Design the front cover sheet of a flexible heater mat, 240 V, run at up to 160 °C. It is bonded to a back sheet of 200 x 320 mm with 2 mm corners, over a 0.5 mm heating cord that sinks half into each sheet. The insulation test is 3,000 V.

Datum: middle of the back sheet's lower edge. Four eyelets with 8 mm barrels pass through at x ±90 mm, y 10 and 310 mm. The supply cable, 2.9 mm wide and 2 mm high, must lie directly on the back sheet along x = 0, from the edge to y 12 mm. Round its end, wire joints stand above the sheet from y 8 to 16.5 mm. The cord's tails reach sheet level at x ±11 mm, y 8.5 mm.

A filled cover, x ±15 mm and y 0.5 to 20.5 mm, will seal this area, lapping your sheet by at least 3 mm. Yearly need: 20,000.

The cable and joints are thicker than any sensible sheet, so the sheet gives way to them. A window 22 mm wide and 11 mm high, starting 6 mm above the edge, frees the joints and ends where the tails reach sheet level. The cover then laps the sheet by 4 mm at the sides, 3.5 mm above and 5.5 mm below. A throat 5 mm wide joins the window to the edge and leaves about 1 mm on each side of the cable.

The stock is silicone on glass cloth, 0.8 mm thick, which stands the heat and leaves 0.55 mm over the cord, or about 6.6 kV at 12 kV/mm. The outline follows the back sheet. The 7.7 mm holes stretch onto the eyelet barrels.

One stroke of a steel-rule die cuts outline, holes, window and throat. The rule needs rounded corners, so the throat's have 0.5 mm radius and the window's outer ones 1 mm.

CAD program (OpenSCAD, mm):

```openscad
// Front sheet.

$fn = 96;

MAT_W = 200;
MAT_H = 320;
MAT_R = 2;
SHEET_T = 0.8;
RULE_R = 0.5;  // least corner of a steel rule
// room in the front sheet for the lead joints
WINDOW_W = 22;
WINDOW_H = 11;
WINDOW_R = 1;
// room in the front sheet for the sheath
THROAT_W = 5;
THROAT_L = 6;
EYELET_INSET = 10;
PUNCH_D = 7.7;  // the sheets stretch 4% onto the barrel
FIXINGS = [
    for (y = [EYELET_INSET, MAT_H - EYELET_INSET], side = [-1, 1])
        [side * (MAT_W / 2 - EYELET_INSET), y]
];
eps = 0.01;

// centred on x, with its low edge on y = 0
module rounded_rectangle(w, h, r) {
    translate([-w / 2 + r, r])
        offset(r = r)
            square([w - 2 * r, h - 2 * r]);
}

module back_sheet() {
    linear_extrude(SHEET_T)
        difference() {
            rounded_rectangle(MAT_W, MAT_H, MAT_R);
            for (p = FIXINGS)
                translate(p)
                    circle(d = PUNCH_D);
        }
}

// flares at both ends, round the corners of the sheet
module throat() {
    difference() {
        translate([-THROAT_W / 2 - RULE_R, -eps])
            square([THROAT_W + 2 * RULE_R, THROAT_L + 2 * eps]);
        for (side = [-1, 1])
            hull()
                for (y = [RULE_R, THROAT_L - RULE_R])
                    translate([side * (THROAT_W / 2 + RULE_R), y])
                        circle(RULE_R);
    }
}

difference() {
    back_sheet();
    translate([0, 0, -eps])
        linear_extrude(SHEET_T + 2 * eps) {
            throat();
            translate([0, THROAT_L])
                rounded_rectangle(WINDOW_W, WINDOW_H, WINDOW_R);
        }
}
```
